- Top or bottom member of the frame that stiffens a tall sheet-steel machine door.
- The skin in front is 1.52 mm sheet, 1,012 mm wide. The rail runs along its edge, over the full width.
- Upright members meet it at both ends.
- Depth datum: the back of the skin. The door stops on keepers 19.05 mm behind it, so the frame must end there.
- Someone may lean on the middle of the edge with 200 N. It should give less than 5 mm, even without the skin's help.
- The frame opening leaves 3.2 mm at each end.
- The door hangs on hinges, so keep it light.
- 160 a year.

Depth is given, so the choice is the section. A closed 19.05 mm square tube fills that depth, resists twisting and gives the skin and the uprights flat faces to weld to. An edge folded from the skin would be open and much softer in twist.

A 1.5 mm wall is enough. With its rounded corners the second moment is about 5,180 mm⁴, so 200 N at mid-length bends the bare tube 200 × 1012³/(48 × 205,000 × 5,180) = 4.1 mm, at 93 MPa. The rail weighs 0.81 kg.

It is S235, sawn square to 1,012 mm, the skin's own width, so it adds nothing to the door's outline. The uprights fit between the two rails, and all cuts stay square. It has no holes. It is powder coated with the welded door.

The model, in build123d:

```python
"""Door rail, drawn standing on end: its length runs up Z from one sawn end at z = 0.

The section is centred on Z, so the back of the skin is the plane y = 9.525.
"""

import math
from collections import defaultdict, namedtuple
from build123d import *

RIGHT, LEFT, BACK, FRONT, UP, DOWN = (Vector(v) for v in ((1, 0, 0), (-1, 0, 0), (0, 1, 0), (0, -1, 0), (0, 0, 1), (0, 0, -1)))
CUT = Mode.SUBTRACT
FLAT = 12.7
TUBE, WIDE, WALL, RIM = 50.8, 101.6, 3.18, 19.05
Section = namedtuple("Section", "w h wall r")
SQUARE_TUBE = Section(TUBE, TUBE, WALL, 4)
POST_TUBE = Section(WIDE, TUBE, WALL, 4)
BEAM_TUBE = Section(TUBE, WIDE, WALL, 4)
PLINTH_TUBE = Section(TUBE, 127, WALL, 4)
LINTEL_TUBE = Section(25.4, TUBE, WALL, 4)
RIM_TUBE = Section(RIM, RIM, 1.5, 2)
HINGE_TUBE = Section(RIM, RIM, WALL, 4)
STIFFENER_TUBE = Section(TUBE, RIM, 1.5, 2)
ARM_TUBE = Section(44.45, 63.5, WALL, 4)
LENGTH, DEPTH, HEIGHT = 2950, 1120, 2098
MID_X = LENGTH / 2
SPAN, CROSS = LENGTH - 2 * WIDE, DEPTH - 2 * TUBE
SILL_Z = 1183
SILL_TOP, BEAM_Z = SILL_Z + TUBE, HEIGHT - WIDE
BAY = 770
LEFT_POST_X, RIGHT_POST_X = MID_X - BAY, 2645
LEFT_BAY, RIGHT_BAY, MID_BAY = LEFT_POST_X - TUBE / 2 - WIDE, LENGTH - WIDE - RIGHT_POST_X - TUBE / 2, BAY - TUBE
FOOT = FLAT
LIFT_LENGTH = 2740
LIFT_WIDTH = 700
END_WIDTH = 1012
END_Z = (67, 1993)
STILE_LENGTH = END_Z[1] - END_Z[0] - 2 * RIM
END_STIFFENER = 720
SERVICE_INSET = (CROSS - LEFT_BAY) / 2
SERVICE_Z = (143, 1180)
SERVICE_WIDTH, SERVICE_STILE = END_WIDTH - 2 * SERVICE_INSET, SERVICE_Z[1] - SERVICE_Z[0] - 2 * RIM
POINT = math.tan(math.radians(31))  # slope of a 118 degree drill point
ARM_REACH = 365
BOOM_SPAN = (55, ARM_REACH - 47)
DROP_SPAN = (1590, 2125)


def level(points, z):
    return [(x, y, z) for x, y in points]


def core(hole):
    """The stock drill that goes ahead of the tap."""
    d = hole.d - hole.pitch
    return hole.d if not hole.pitch else round(d + 0.001, 1) if d <= 13 else round(2 * d) / 2


def on(point, z_dir=UP, x_dir=None):
    return Location(Plane(origin=point, x_dir=x_dir, z_dir=z_dir))


def outline(points, plane=Plane.XY):
    """A sketch through corners (x, y) or (x, y, radius)."""
    with BuildSketch(plane) as sketch:
        Polygon(*[p[:2] for p in points], align=None)
        for x, y, *radius in points:
            if radius:
                fillet(sketch.vertices().sort_by_distance((x, y, 0))[0], radius[0])
    return sketch.sketch


def turn(profile):
    """Revolves corners (diameter, z) about Z."""
    revolve(outline([(d / 2, *rest) for d, *rest in profile], Plane.XZ), Axis.Z)


def boss(d, z0, z1, at=((0, 0),), mode=Mode.ADD):
    with Locations(*level(at, (z0 + z1) / 2)):
        Cylinder(d / 2, abs(z1 - z0), mode=mode)


def drill(holes):
    alike = defaultdict(list)
    for hole in holes:
        alike[hole[2:]].append(hole)
    for same in alike.values():
        add_at(drill_shape(same[0]), [on(h.at, h.along) for h in same], CUT)


def drill_shape(hole):
    with BuildPart() as shape:
        if hole.sink:
            turn([(0, 0), (hole.d + 2 * hole.sink, 0), (hole.d, hole.sink), (hole.d, hole.depth), (0, hole.depth)])
        elif hole.end == "through":
            boss(hole.d, 0, hole.depth)
        else:
            thread = [(hole.d, hole.thread), (core(hole), hole.thread)] if hole.thread else []
            turn([(0, 0), (hole.d, 0), *thread, (core(hole), hole.depth), (0, hole.depth + (hole.end == "point") * core(hole) / 2 * POINT)])
    return shape.part


def add_at(shape, places, mode=Mode.ADD):
    with Locations(*places):
        add(shape, mode=mode)


def tube(section, length, holes=()):
    with BuildPart() as part:
        with BuildSketch():
            RectangleRounded(section.w, section.h, section.r)
            RectangleRounded(section.w - 2 * section.wall, section.h - 2 * section.wall, section.r - section.wall, mode=CUT)
        extrude(amount=length)
        drill(holes)
    return part.part


TUBES = {
    "Corner post": (POST_TUBE, HEIGHT - FOOT),
    "Left hinge post": (POST_TUBE, HEIGHT - FOOT),
    "Right hinge post": (POST_TUBE, HEIGHT - FOOT),
    "Leg post": (SQUARE_TUBE, SILL_Z - FOOT),
    "Front panel post": (SQUARE_TUBE, SILL_Z - FOOT),
    "Rear panel post": (SQUARE_TUBE, SILL_Z - FOOT),
    "Plinth rail": (PLINTH_TUBE, LEFT_BAY),
    "Rear plinth rail": (PLINTH_TUBE, LEFT_BAY),
    "Short base rail": (SQUARE_TUBE, RIGHT_BAY),
    "Cross rail": (SQUARE_TUBE, CROSS),
    "Backplate rail": (SQUARE_TUBE, CROSS),
    "Front sill": (SQUARE_TUBE, SPAN),
    "Rear sill": (SQUARE_TUBE, SPAN),
    "Mullion": (SQUARE_TUBE, BEAM_Z - SILL_TOP),
    "Middle mullion": (SQUARE_TUBE, BEAM_Z - SILL_TOP),
    "Outer lintel": (LINTEL_TUBE, LEFT_BAY),
    "Inner lintel": (LINTEL_TUBE, MID_BAY),
    "Hinge lintel": (LINTEL_TUBE, MID_BAY),
    "Top beam": (BEAM_TUBE, SPAN),
    "End beam": (BEAM_TUBE, CROSS),
    "Lift hinge tube": (HINGE_TUBE, LIFT_LENGTH),
    "Lift edge tube": (RIM_TUBE, LIFT_LENGTH),
    "Lift end tube": (RIM_TUBE, LIFT_WIDTH - 2 * RIM),
    "Lift stiffener": (STIFFENER_TUBE, LIFT_LENGTH - 2 * RIM),
    "Door rail": (RIM_TUBE, END_WIDTH),
    "Door stile": (RIM_TUBE, STILE_LENGTH),
    "Left hinge stile": (HINGE_TUBE, STILE_LENGTH),
    "Right hinge stile": (HINGE_TUBE, STILE_LENGTH),
    "Door stiffener": (STIFFENER_TUBE, END_STIFFENER),
    "Seal rail": (STIFFENER_TUBE, END_WIDTH - 2 * RIM),
    "Service rail": (RIM_TUBE, SERVICE_WIDTH),
    "Service stile": (RIM_TUBE, SERVICE_STILE),
    "Service hinge stile": (HINGE_TUBE, SERVICE_STILE),
    "Arm boom": (ARM_TUBE, BOOM_SPAN[1] - BOOM_SPAN[0]),
    "Arm drop": (ARM_TUBE, DROP_SPAN[1] - DROP_SPAN[0]),
}

result = tube(*TUBES['Door rail'])
```
